This folding arm carries one geared rotor of a toy quadcopter at the front left and rear right; the other two corners need the opposite hand. With x = 0 on the rotor's axis and heights from the floor, it turns 120 degrees on a 5.3 mm post at x = -46, in a fork open from 22.8 to 31.6 mm. A wall 6.5 mm from the post's axis stops it at both ends. It holds an 8.5 x 20 mm motor, shaft up, at x = -11 with its top face at 30.3 mm, and a bronze bush, 4 mm across and 3 mm long, on the rotor's axis from 24.5 mm up. An 18.9 mm gear turns between 32.7 and 34.9 mm. Two 0.7 mm motor leads run to the post. A landing pod and a thin strip close it below, a gear cover above. The rotor lifts up to 0.72 N, and 400,000 arms are made a year.

Motor, bush and pivot must keep their distances, so one ABS injection moulding holds all three. It is drawn as the mirror image of the opposite hand, which keeps every bore the same.

The arm is a 13 x 8.5 mm channel, open below for the leads. Its side walls are 1.7 mm thick because they meet the stop. The root is round so that it can swing, except for one square corner that butts against the wall when the arm is open. The pivot bore tapers with the post and keeps 0.15 mm of play.

At the rotor the arm widens to a 27.4 mm housing round the gear. The motor's socket grips 6 mm of the can and narrows from 8.5 to about 8.4 mm, so the motor goes in easily and ends tight. A 3 mm slit lets the leads past. The bush seat is 3.96 mm, a light press. Bosses take the screws of the covers and pod.

CAD program (CadQuery, mm):

```python
"""Arm B. Front left and rear right."""

import math
import cadquery as cq

WALL = 1.3                                  # here it only sets the radius WALL_R
THIN = 1.1                                  # the housing's wall, and the shoulder under the bush
DRAFT = 1
FINE_DRAFT = 0.6                            # posts, ribs and pilot holes
LEAST_DRAFT = 0.52                          # the pivot bore and the motor's socket
WALL_R, THIN_R = WALL / 2, THIN / 2         # inside corners between walls
ROOT_R = 0.4                                # roots of bosses
GAP = 0.1
SMALL_PILOT = 1.1
SMALL_BOSS = 3.2
BIG_PILOT = 1.35
ARM_LENGTH = 46
POST_D = 5.3
ARM_W, ARM_UNDER, ARM_TOP = 13, 23, 31.5
ARM_SIDE = 1.7                              # its side walls, which take the stops' load
HOUSING_D, HOUSING_TOP = 27.4, 36.5
LOBE_X, LOBE_D = -12.3, 11.4
COLLAR_X, COLLAR_D, COLLAR_H = -13.2, 11.8, 1.6
ARM_VENT_R, ARM_VENT_W, ARM_VENTS = 7.7, 1.2, [(157, 16), (203, 16)]    # middle angle, span
GUARD_SLOT = (16, 25.7, 30.1)               # width, from z, to z
ROOT_BORE, ROOT_TUBE, ROOT_FLOOR, ROOT_OPEN = POST_D + 0.15, 7.3, 2.4, (4, 6.4)
SOCKET_END, BUSH_BOSS, LOWER_BUSH_Z = 24.3, 6.8, 24.5
COVER_SCREW_R, COVER_SCREW_ANGLE = 11.4, 110
POD_SCREW, POD_REST, POD_PLATE = (-3.5, 8.9), (6, 8), 1.6
WIRE_COVER_SCREW, WIRE_COVER_T, WIRE_COVER_BOSS = -24.4, 1.6, 4.2
MOTOR_D = 8.5
MODULE = 0.4
PINION_TEETH = 9
GEAR_TEETH = 46
CENTRES = MODULE * (PINION_TEETH + GEAR_TEETH) / 2
DECK_Z = ARM_TOP - 1.2
BUSH_BORE, BUSH_D, BUSH_L = 2, 4, 3


def slope(degrees):
    return math.tan(math.radians(degrees))


def polar(radius, degrees):
    return radius * math.cos(math.radians(degrees)), radius * math.sin(math.radians(degrees))


def put(places, solid):
    """Copies of a solid at each of the places."""
    return cq.Workplane("XY").pushPoints(places).eachpoint(lambda loc: solid.moved(loc), True)


def post(places, d, z0, z1, draft=DRAFT):
    """Round posts, d across at z0 and drawn in by the draft toward z1."""
    low, high = d / 2, d / 2 - abs(z1 - z0) * slope(draft)
    if z1 < z0:
        low, high = high, low
    foot, height = cq.Vector(0, 0, min(z0, z1)), abs(z1 - z0)
    if draft:
        return put(places, cq.Solid.makeCone(low, high, height, foot))
    return put(places, cq.Solid.makeCylinder(low, height, foot))


def along(points):
    """Extrudes a front view (x, z) far to both sides."""
    return cq.Workplane("XZ").polyline(points).close().extrude(FAR, both=True)


def boss(places, d, z0, z1, draft=DRAFT):
    """Posts, d across at z0, that grow out of a wall at z1 with a fillet."""
    wall_d = d + 2 * (abs(z1 - z0) * slope(draft) + ROOT_R + GAP)
    one = post(ORIGIN, d, z0, z1, -draft).union(
        post(ORIGIN, wall_d, z1, z1 + math.copysign(0.3, z1 - z0), 0)
    )
    one = (
        one.edges("%CIRCLE")
        .filter(lambda edge: abs(edge.Center().z - z1) < 0.001)
        .sort(lambda edge: edge.radius())[0]
        .fillet(ROOT_R)
    )
    return put(places, one.solids().val())


ORIGIN = [(0, 0)]
COVER_SCREWS = [polar(COVER_SCREW_R, side * COVER_SCREW_ANGLE) for side in (1, -1)]
POD_SCREWS, POD_RESTS = ([(x, y), (x, -y)] for x, y in (POD_SCREW, POD_REST))
FAR = 150                                   # beyond every piece


def pear(depth, z0, z1):
    """The gear's circle and the pinion's lobe, from the top of the housing down."""
    gear = post(ORIGIN, HOUSING_D - 0.4 - 2 * depth, z0, z1)
    lobe = post([(LOBE_X, 0)], LOBE_D - 2 * depth, z0, z1)
    # the half turn puts the seam of the gear's circle inside the lobe
    return gear.rotate((0, 0, 0), (0, 0, 1), 180).union(lobe)


def arm_plan(depth, z):
    """Round at the root, but for the square corner that stops the arm when it is open."""
    half, root = ARM_W / 2 - depth, -ARM_LENGTH
    return (
        cq.Workplane("XY", origin=(0, 0, z))
        .moveTo(root, -half)
        .lineTo(-depth, -half)
        .lineTo(-depth, half)
        .lineTo(root - half, half)
        .lineTo(root - half, 0)
        .tangentArcPoint((root, -half), relative=False)
        .close()
    )


def arm_underside():
    """The hollow under the arm: the wire channel and the room under the gear deck."""
    near, far = (x - ARM_LENGTH for x in ROOT_OPEN)
    return (
        cq.Workplane("XY", origin=(-ARM_LENGTH / 2, 0, ARM_UNDER))
        .rect(ARM_LENGTH, ARM_W - 2 * ARM_SIDE)
        .extrude(DECK_Z - ARM_UNDER, taper=DRAFT)
        .union(post(ORIGIN, HOUSING_D - 2 * THIN, ARM_UNDER, DECK_Z))
        .faces(">Z").edges().fillet(WALL_R)
        .cut(along([(near, ARM_UNDER), (far, ARM_TOP), (-FAR, ARM_TOP), (-FAR, ARM_UNDER)]))
    )


def guard_slot(reach=HOUSING_D):
    width, z0, z1 = GUARD_SLOT
    return cq.Workplane("YZ", origin=(8, 0, (z0 + z1) / 2)).rect(width, z1 - z0).extrude(reach - 8)


def arm_vent(middle, span):
    """A curved slot behind the motor."""
    start, end = middle - span / 2, middle + span / 2
    inner, outer = ARM_VENT_R - ARM_VENT_W / 2, ARM_VENT_R + ARM_VENT_W / 2
    return (
        cq.Workplane("XY", origin=(LOBE_X, 0, DECK_Z))
        .moveTo(*polar(outer, start))
        .threePointArc(polar(outer, middle), polar(outer, end))
        .tangentArcPoint(polar(inner, end), relative=False)
        .threePointArc(polar(inner, middle), polar(inner, start))
        .tangentArcPoint(polar(outer, start), relative=False)
        .close()
        .extrude(ARM_TOP - DECK_Z)
    )


def make_arm_a():
    """Front right and rear left."""
    motor, pivot = [(-CENTRES, 0)], [(-ARM_LENGTH, 0)]
    near, far = (x - ARM_LENGTH for x in ROOT_OPEN)

    # the root is open above, where the leads leave it
    length, width = 2 * (ARM_W - ARM_SIDE), ARM_W - 2 * ARM_SIDE
    depth = ARM_TOP - ARM_UNDER - ROOT_FLOOR
    drawn = 2 * depth * slope(FINE_DRAFT)
    pocket = (
        cq.Workplane("XY", origin=(ARM_W / 2 - ARM_LENGTH, 0, ARM_TOP))
        .slot2D(length, width)
        .workplane(offset=-depth)
        .slot2D(length - drawn, width - drawn)
        .loft(ruled=True)
        .cut(along([(near, ARM_UNDER), (far, ARM_TOP), (FAR, ARM_TOP), (FAR, ARM_UNDER)]))
    )

    # the gears' room
    cup = pear(THIN - 0.1, HOUSING_TOP, ARM_TOP).faces("<Z").edges().fillet(THIN_R)

    ends = [arm_plan(0, ARM_UNDER).val(), arm_plan((ARM_TOP - ARM_UNDER) * slope(FINE_DRAFT), ARM_TOP).val()]
    arm = (
        cq.Workplane(obj=cq.Solid.makeLoft(ends, True))
        .faces(">Z").edges().chamfer(0.4)
        .union(post(ORIGIN, HOUSING_D, ARM_UNDER, HOUSING_TOP, FINE_DRAFT))
        .union(post([(LOBE_X, 0)], LOBE_D + 0.2, ARM_TOP - 0.5, HOUSING_TOP, FINE_DRAFT))
        .union(post([(COLLAR_X, 0)], COLLAR_D, ARM_TOP - 0.5, ARM_TOP + COLLAR_H, 3))
        .cut(cup)
        .cut(arm_underside())
        .cut(pocket)
        .cut(guard_slot())
    )
    for middle, span in ARM_VENTS:
        arm = arm.cut(arm_vent(middle, span))

    # pivot tube, tied to the wall on the side that the leads leave free
    rib_start, rib_end = 3, ARM_W / 2 - 0.8
    ribs = (
        cq.Workplane("XY", origin=(-ARM_LENGTH, 0, ARM_UNDER + 0.5))
        .polarArray((rib_start + rib_end) / 2, 90, 80, 2)
        .rect(rib_end - rib_start, 1.4)
        .extrude(ARM_TOP - ARM_UNDER - 1, taper=FINE_DRAFT)
    )
    arm = (
        arm.union(post(pivot, ROOT_TUBE, ARM_TOP, ARM_UNDER + 0.5, -FINE_DRAFT))
        .union(ribs)
        .cut(post(pivot, ROOT_BORE, ARM_TOP, ARM_UNDER, -LEAST_DRAFT))
        .cut(post(pivot, ROOT_BORE + 0.9, ARM_UNDER, ARM_UNDER + 0.5, 45))
    )

    # motor socket, tight over its whole length and slit to let the leads by
    slit = (
        cq.Workplane("XY", origin=(-CENTRES - 4, 0, SOCKET_END - 0.1))
        .rect(8, 3)
        .extrude(DECK_Z - SOCKET_END + 0.1, taper=DRAFT)
    )
    arm = (
        arm.union(boss(motor, ARM_W - THIN - 0.5, SOCKET_END, DECK_Z, FINE_DRAFT))
        .cut(post(motor, MOTOR_D, SOCKET_END, DECK_Z, LEAST_DRAFT))
        .cut(post(motor, MOTOR_D + 0.7, SOCKET_END, SOCKET_END + 0.4, 45))
        .cut(slit)
        .cut(post(motor, 5.4, DECK_Z, ARM_TOP, 0))
    )

    # seat of the lower bush, which goes in from above and is then shut in by the gear's hub
    seat = LOWER_BUSH_Z + BUSH_L
    arm = (
        arm.union(boss(ORIGIN, BUSH_BOSS, LOWER_BUSH_Z - THIN, DECK_Z, FINE_DRAFT))
        .cut(post(ORIGIN, BUSH_D - 0.04, LOWER_BUSH_Z, seat, 0))
        .cut(post(ORIGIN, BUSH_D + 0.5, seat, seat - 0.3, 45))
        .cut(post(ORIGIN, BUSH_D + 0.5, seat, ARM_TOP, -DRAFT))
        .cut(post(ORIGIN, BUSH_BORE + 0.6, LOWER_BUSH_Z - THIN, LOWER_BUSH_Z, 0))
    )

    # bosses for the gear cover, the pod and the wire cover
    wire_cover = [(WIRE_COVER_SCREW, 0)]
    return (
        arm.union(post(COVER_SCREWS, SMALL_BOSS, HOUSING_TOP, ARM_TOP - 0.3, -FINE_DRAFT))
        .cut(post(COVER_SCREWS, SMALL_PILOT, HOUSING_TOP, ARM_TOP + 0.2, FINE_DRAFT))
        .union(boss(POD_SCREWS, SMALL_BOSS, ARM_UNDER + POD_PLATE, DECK_Z))
        .union(post(POD_RESTS, 2.2, ARM_UNDER + POD_PLATE, DECK_Z + 0.3, -DRAFT))
        .cut(post(POD_SCREWS, SMALL_PILOT, ARM_UNDER + POD_PLATE, DECK_Z - 1, FINE_DRAFT))
        .union(boss(wire_cover, WIRE_COVER_BOSS, ARM_UNDER + WIRE_COVER_T, DECK_Z))
        .cut(post(wire_cover, BIG_PILOT, ARM_UNDER + WIRE_COVER_T, DECK_Z - 0.5, FINE_DRAFT))
    )


result = make_arm_a().mirror("XZ")
```
